A blasting crawler swings its boom on a geared drive, and this piece joins the two. Datum: the drive's output face on its axis; angles run anticlockwise from the right, and the boom points to 270 degrees. The output is 125 mm across, with a 70 mm pilot 3 mm high and sixteen M4 threads on 110 mm, the first at 0 degrees. The boom is a 50 mm tube, its axis 56 mm up, gripped over 90 mm. The upper half of its clamp ends 2 mm above that axis and has four M8 screws, 32 mm to each side and 22.5 fore and aft. End stops need two 10 mm pins, 8 mm up, at 56.25 and 236.25 degrees, standing 10 mm out of the 125 mm rim. The drive peaks at 240 N m, and a head that hits a stiffener tips the boom with 510. Wet grit outdoors. 60 a year.

I make disc and saddle in one piece of 6061-T6, so no joint lies between drive and boom. It starts as a turned, stepped blank; block, saddle and holes are milled.

The disc is 16 mm thick. Sixteen M4 screws at 5 kN each hold 16 × 5,000 × 0.12 × 0.055 = 528 N m by friction, twice the peak. The block is 80 x 90 mm, but its corners would cover the screws at 45 degrees, so they are notched.

The block ends 2 mm below the boom's axis, which leaves a 4 mm split for the clamp to close on. Its M8 threads are 17 deep, with 3 mm between thread and tube.

The stop pins sit halfway between two M4 screws, with about 2 mm to each counterbore, and are pressed 20 mm in. A stall puts 240 / 0.068 = 3.5 kN on one, or 45 MPa of shear. The 70 mm recess takes the pilot and runs on to 22 mm to save mass; 9 mm stays under the boom.

The model, in CadQuery:

```python
"""Turret cap."""

import math
import cadquery as cq

PITCH = {3: 0.5, 4: 0.7, 5: 0.8, 6: 1, 8: 1.25, 16: 1.5, 20: 1.5, 25: 1.5}
CLEAR = {3: 3.4, 4: 4.5, 5: 5.5, 6: 6.6, 8: 9, 12: 13}
COUNTERBORE = {4: 7.5, 5: 9.5, 6: 11, 8: 14}
DRILL_POINT = 140
DOWEL_GRIP = 0.02

HUB_D = 125
HUB_FACE = 24
HUB_PCD = 110
HUB_SCREWS = 16
HUB_PILOT = 70
SWING_Z = 262
CAP_Z, CAP_T, CAP_SCREW_SEAT, CAP_RECESS = SWING_Z + HUB_FACE, 16, 9, 22
STOP_AT, STOP_PIN, STOP_PIN_OUT = 146.25, (10, 30), 10  # two pins in the cap's rim meet a post on the flange at 80 degrees each way, behind the boom's clamp
BOOM_Z = 342
BOOM_D = 50
SPLIT = 4
BLOCK_W = 80
BLOCK_L = 90
BLOCK_HOLES = [(32, -22.5), (32, 22.5), (-32, -22.5), (-32, 22.5)]


def tap(m, depth):
    """Blind threads, drilled three pitches deeper."""
    core, drilled = (m - PITCH[m]) / 2, depth + 3 * PITCH[m]
    point = core / math.tan(math.radians(DRILL_POINT / 2))
    return (
        cq.Workplane("XZ")
        .polyline([(0, 0), (m / 2, 0), (m / 2, -depth), (core, -depth), (core, -drilled), (0, -drilled - point)])
        .close()
        .revolve(360, (0, 0), (0, 1))
    )


def drill(d, depth):
    """Blind holes that end in the drill's point."""
    point = d / 2 / math.tan(math.radians(DRILL_POINT / 2))
    return (
        cq.Workplane("XZ")
        .polyline([(0, 0), (d / 2, 0), (d / 2, -depth), (0, -depth - point)])
        .close()
        .revolve(360, (0, 0), (0, 1))
    )


def make_turret_cap():
    """z = 0 seats on the output hub; its saddle takes the boom."""
    axis, relief = BOOM_Z - CAP_Z, 32
    top = axis - SPLIT / 2

    flange = (
        cq.Workplane("XY")
        .circle(HUB_D / 2)
        .extrude(CAP_T)
        .faces(">Z").edges().chamfer(0.5)
        .faces("<Z").edges().chamfer(0.3)
    )
    deck = cq.Workplane("XY", origin=(0, 0, CAP_T))
    block = (
        deck.rect(BLOCK_W, 2 * relief)
        .extrude(top - CAP_T)
        .union(deck.rect(2 * relief, BLOCK_L).extrude(top - CAP_T))
        .edges("|Z")
        .edges(cq.selectors.BoxSelector((-relief - 1, -relief - 1, 0), (relief + 1, relief + 1, top)))
        .fillet(5.5)
    )

    cap = (
        flange.union(block)
        .cut(cq.Workplane("XY").circle(HUB_PILOT / 2).extrude(CAP_RECESS))
        .faces("<Z").edges(cq.selectors.RadiusNthSelector(0)).chamfer(0.5)
    )
    cap = cap.cut(cq.Workplane("XZ", origin=(0, 0, axis)).circle(BOOM_D / 2).extrude(BLOCK_L / 2, both=True))
    cap = (
        cap.copyWorkplane(deck)
        .polarArray(HUB_PCD / 2, 0, 360, HUB_SCREWS)
        .cboreHole(CLEAR[4], COUNTERBORE[4], CAP_T - CAP_SCREW_SEAT, CAP_T)
    )

    thread = tap(8, 17)
    for x, y in BLOCK_HOLES:
        cap = cap.cut(thread.translate((x, y, top)))

    pin_hole = (
        drill(STOP_PIN[0] - DOWEL_GRIP, STOP_PIN[1] - STOP_PIN_OUT + 1)
        .rotate((0, 0, 0), (0, 1, 0), 90)
        .translate((HUB_D / 2, 0, CAP_T / 2))
    )
    for turn in (STOP_AT + 90, STOP_AT + 270):
        cap = cap.cut(pin_hole.rotate((0, 0, 0), (0, 0, 1), turn))
    return cap


result = make_turret_cap()
```
